- Keeps the outer ring of a crossed-roller bearing in a robot's aluminium wrist housing.
- Bearing: 70 × 86 × 8 mm, flush with the housing's face. The outer ring's face runs from about 81 to 86 mm in diameter.
- The housing's face round the bearing is flat out to a wall of 102 mm diameter.
- A gear hub of 75 mm turns inside. The gear's back covers everything further out and turns 5 mm above the face.
- The bearing tries to tilt out of its seat with up to 150 Nm.
- Surroundings: gear oil, no loose scale or burrs allowed.
- 400 a year.

Only 5 mm of height is free under a turning gear, so this is a thin, flat ring with low button-head screws. The ring takes 2.5 mm and M3 heads 1.65 mm, which leaves 0.85 mm to the gear.

It measures 100 mm outside and 80 mm inside. That covers the bearing's whole outer ring and clears the turning hub by 2.5 mm. The screws go on a 93 mm circle, midway between the bearing and the ring's outer edge.

With twelve screws, 150 Nm makes the bearing push with 4 × 150 / (12 × 0.0835) = 600 N at the most loaded one. It pushes 4.75 mm inside the screw circle, and the ring levers on its outer edge, 3.5 mm outside that circle. So the screw is pulled with 600 × (1 + 4.75 / 3.5) = 1.4 kN. A stainless M3 screw of class 70 yields at about 2.2 kN, so twelve hold; six would take 2.8 kN each. With twelve, the ring sees about 130 MPa in bending at its holes, a little over half of what mild steel S235 bears.

It is laser-cut and tumbled, which takes off burrs and scale. The oil keeps it from rusting, so it has no coating that could flake.

The part in CadQuery (millimetres):

```python
"""Tilt retainer."""

import cadquery as cq

OUTSIDE, BORE, THICK = 100, 80, 2.5
CIRCLE, COUNT, SCREW = 93, 12, 3
CLEAR = {3: 3.4, 4: 4.5, 5: 5.5, 6: 6.6, 8: 9, 10: 11, 12: 13.5, 16: 17.5}

result = (
    cq.Workplane("XY")
    .circle(OUTSIDE / 2)
    .circle(BORE / 2)
    .extrude(THICK)
    .faces(">Z")
    .workplane(origin=(0, 0, THICK))
    .polarArray(CIRCLE / 2, 30, 360, COUNT)
    .hole(CLEAR[SCREW])
)
```
